In a capacitance pressure sensor, gas bends a thin wall towards a fixed electrode, and the change of gap is the signal. This part is that wall.

- Below it: oxygen with ozone, from vacuum to 3 bar absolute. Above it: permanent vacuum.
- Full-scale reading is 103 kPa absolute. The centre should then move at least a tenth of the gap.
- The electrode stands 0.15 mm above the unloaded wall and must not be touched at 3 bar.
- A body below and a ring above hold the wall at the same free span, 24 mm in diameter. Both are nickel alloy 625.
- The body's skirt, 29 mm in bore and 1 mm deep, centres the wall and then the ring.
- The joint to both must be helium-tight and must not creep.
- Ambient temperature is 0 to 50 °C.
- Quantity: 1,000 a year.

Thickness decides this part: it must bend enough to be read at 103 kPa, yet stay off the electrode at 300 kPa.

At 0.46 mm in alloy 625 the plate stiffness D is 1.82 N·m. As a clamped plate, pa⁴/(64D) with a = 12 mm gives 0.018 mm at full scale, 12% of the gap, and 0.053 mm at 3 bar. A 0.25 mm sheet would bow over 0.2 mm and touch. A 0.6 mm sheet would move only 0.008 mm at full scale, about 5% of the gap.

The highest stress is at the clamped edge: 0.75 x 0.3 MPa x (12/0.46)² = 153 MPa, well inside the alloy's elastic range.

The alloy withstands ozone. It also matches body and ring, so all three weld together and expand alike. The part is a plain flat disc cut from sheet, 28.8 mm in diameter. That drops into the skirt with 0.1 mm all round and leaves a 2.4 mm rim outside the span for the weld.

The part in OpenSCAD (millimetres):

```openscad
// Diaphragm.

$fn = 192;

PLAY = 0.2;
DIAPHRAGM_T = 0.46;
SKIRT_BORE = 29;

outer = SKIRT_BORE - PLAY;
height = DIAPHRAGM_T;

cylinder(d = outer, h = height);
```
